- Needed: 1,000 a year of the stationary core for a small three-phase motor that turns a vacuum pump at 27,000 rpm with 35 N mm.
- It stands in an aluminium housing bore, Ø60, on a shoulder that is open inside Ø52. Heights are from this shoulder; the bore goes on up for 30 mm.
- Inside it turns a two-pole ring magnet, Ø24, from 0 to 20 mm, in a Ø26 titanium sleeve. The soft-mounted shaft can move 0.1 mm sideways.
- The core carries a star winding of six coils, 30 turns a phase, inside Ø47. At 450 Hz the magnet sets up 39.5 V between lines.
- The housing is water-cooled and takes the heat away.
- All of this lies in the pump's vacuum, on the exhaust side.

The field reverses 900 times a second, so solid iron would heat up from eddy currents. The core is therefore stamped from 0.35 mm M270-35A sheet and bonded into a 20 mm stack, as long as the magnet. The slots are insulated with epoxy.

- The Ø27 bore leaves 0.5 mm round the sleeve, and 0.4 mm when the shaft moves aside.
- Twelve slots give each of the six coils its own pair, with 15 wires in a slot. Each slot opens inward through a 2 mm mouth.
- The voltage gives the flux, with a winding factor of 0.966 for two slots per pole and phase: 39.5 / √3 / (4.44 × 450 × 30 × 0.966) = 3.94 × 10⁻⁴ Wb. With two poles, half of it passes each side of the back ring. Steel fills about 95% of the stack, or 19 mm. At 6.45 mm wide, that ring sees 1.97 × 10⁻⁴ / (0.00645 × 0.019) = 1.6 T, below saturation at about 2 T.
- The 4 mm teeth see about 3.94 × 10⁻⁴ × sin 15° / (0.004 × 0.019) = 1.3 T.
- The outside is Ø59.9, which leaves 0.05 mm all round for the adhesive that holds the core and passes its heat on.

The model, in CadQuery:

```python
"""Motor core."""

import cadquery as cq

EASY = 0.05
CORE_R = 30
CORE_BORE_R = 13.5
CORE_H = 20
SLOTS = 12
SLOT_R = (15, 23.5)
TOOTH_W = 4
SLOT_MOUTH = 2

rim = cq.Workplane("XY").circle(CORE_R - EASY).circle(SLOT_R[1]).extrude(CORE_H)
hub = cq.Workplane("XY").circle(SLOT_R[0]).circle(CORE_BORE_R).extrude(CORE_H)
teeth = (
    cq.Workplane("XY")
    .polarArray(sum(SLOT_R) / 2, 0, 360, SLOTS)
    .rect(SLOT_R[1] - CORE_BORE_R, TOOTH_W)
    .extrude(CORE_H)
)
mouths = (
    cq.Workplane("XY")
    .polarArray(SLOT_R[0], 180 / SLOTS, 360, SLOTS)
    .rect(TOOTH_W, SLOT_MOUTH)
    .extrude(CORE_H)
)

result = rim.union(teeth).union(hub).cut(mouths)
```
